- Hides and guides four cables up the front of a post, from a hanging loop into a light box above.
- Heights are from the top of the rail that the post stands on.
- Post: 35 mm wide, with an 8 mm T-slot down its middle that takes M4 slot nuts.
- At its foot is an angle, 40 mm high and 4 mm thick, with a bolt head 4 mm proud of it.
- Cables enter from the side facing the machine's middle: a 7 and a 5 mm cable at 86 mm, two of 5 mm at 160 mm. The pair at 86 mm already has its plugs on; the pair at 160 mm ends in bare cores for terminals.
- The light box's underside is at 659 mm, cut away for post and duct.
- A snap-on lid, 35 mm wide, needs a 28 mm mouth between lips 1 mm thick.
- Damp greenhouse air; three a year.

Extruded PVC channel does not mind damp and already has the lips for a snap lid. A 35 × 16.5 mm section with 1.5 mm walls matches the post's width. I saw off 657.5 mm, so that it starts 4.5 mm above the rail and ends 3 mm above the light box's underside, with no bare cable between.

Plugs will not pass through round holes. The lower entry is therefore a notch 14 mm wide, open to the front, and the upper one is cut alike; the cables are laid in before the lid goes on. The thicker pair measures about 12 mm. Each notch leaves 4 mm of the side wall standing, so the channel stays in one piece.

At the foot the back is cut away 5 mm deep for 38 mm, to sit over the angle; the bolt's head then lies inside the channel. Three 4.5 mm holes in the back take screws into the post's slot.

The model, in build123d:

```python
"""Near duct.

Its foot lies on z = 0, which is 4.5 mm above the rail, and its back on y = 0; it opens toward +y, and +x faces the machine's middle.
Heights among the constants are from the ground, with the rail's top at 184.
"""

from build123d import *

TOP_Z = 129
DECK_BAR = 20
DECK_Z = TOP_Z + DECK_BAR
PROFILE = 35
RAIL_TOP = DECK_Z + PROFILE
DUCT_DEEP = 18
DUCT_T = 1.5
DUCT_LIP = 3.5
DUCT_Z, DUCT_TOP, DUCT_NOTCH = RAIL_TOP + 4.5, 846, (5, 38)
DUCT_SCREWS = (290, 540, 790)
DUCT_ENTRY = (14, 4, 3)
LAMP_ENTRY_Z = 344
HEAD_ENTRY_Z = 270
CLEARANCE = {2.5: 2.9, 3: 3.4, 4: 4.5, 5: 5.5, 6: 6.6, 8: 9}
X, Y, Z = Vector(1, 0, 0), Vector(0, 1, 0), Vector(0, 0, 1)
UPWARD = (Align.CENTER, Align.CENTER, Align.MIN)


def at(point, along=Z, x=None):
    """A place at point, with its z along the given way."""
    along = Vector(along).normalized()
    return Location(Plane(Vector(point), x_dir=x or (Y if abs(along.X) > 0.99 else X - along * along.X), z_dir=along))


def mirrored(half):
    """A closed outline from the corners of its right half, given in order."""
    return [*half, *[(-c[0], *c[1:]) for c in reversed(half) if c[0]]]


def outline(corners, plane=Plane.XY):
    """A sketch through corners (u, v) or (u, v, radius)."""
    with BuildSketch(plane) as sketch:
        Polygon(*[c[:2] for c in corners], align=None)
        for c in corners:
            if len(c) > 2 and c[2]:
                fillet(sketch.vertices().sort_by_distance((c[0], c[1], 0))[0], c[2])
    return sketch.sketch


def holes(points, along, d, depth, **how):
    """Drilled holes, from their mouths along the given way."""
    return [dict(at=Vector(p), along=Vector(along), d=d, depth=depth, **how) for p in points]


def drill(table):
    """Cuts a table of holes into the piece in hand."""
    for hole in table:
        with Locations(at(hole["at"], hole["along"])):
            Cylinder(hole["d"] / 2, hole["depth"], align=UPWARD, mode=Mode.SUBTRACT)
            if "tap" in hole:
                Cylinder(hole["tap"] / 2, hole["tap_depth"], align=UPWARD, mode=Mode.SUBTRACT)
            if "countersink" in hole:
                Cone(hole["countersink"] / 2, hole["d"] / 2, (hole["countersink"] - hole["d"]) / 2, align=UPWARD, mode=Mode.SUBTRACT)


DUCT_L, DUCT_RIM = DUCT_TOP - DUCT_Z, DUCT_DEEP - DUCT_T
DUCT_MOUTH = PROFILE / 2 - DUCT_LIP
DUCT_SECTION = mirrored([(PROFILE / 2, 0), (PROFILE / 2, DUCT_RIM), (DUCT_MOUTH, DUCT_RIM), (DUCT_MOUTH, DUCT_RIM - 1), (PROFILE / 2 - DUCT_T, DUCT_RIM - 1), (PROFILE / 2 - DUCT_T, DUCT_T)])
DUCT_HOLES = holes([(0, 0, z - DUCT_Z) for z in DUCT_SCREWS], Y, CLEARANCE[4], DUCT_T)
NEAR_ENTRIES = (1, (LAMP_ENTRY_Z - DUCT_Z, HEAD_ENTRY_Z - DUCT_Z))


def duct(side, entries):
    wide, left, corner = DUCT_ENTRY
    with BuildPart() as channel:
        extrude(outline(DUCT_SECTION), DUCT_L)
        Box(PROFILE, *DUCT_NOTCH, align=(Align.CENTER, Align.MIN, Align.MIN), mode=Mode.SUBTRACT)  # clears the foot angle
        with BuildSketch(Plane.YZ):  # the cables are laid in here, plugs and all
            with Locations(*[(left, z) for z in entries]):
                RectangleRounded(DUCT_DEEP, wide, corner, align=(Align.MIN, Align.CENTER))
        extrude(amount=side * PROFILE, mode=Mode.SUBTRACT)
        drill(DUCT_HOLES)
    return channel.part


result = duct(*NEAR_ENTRIES)
```
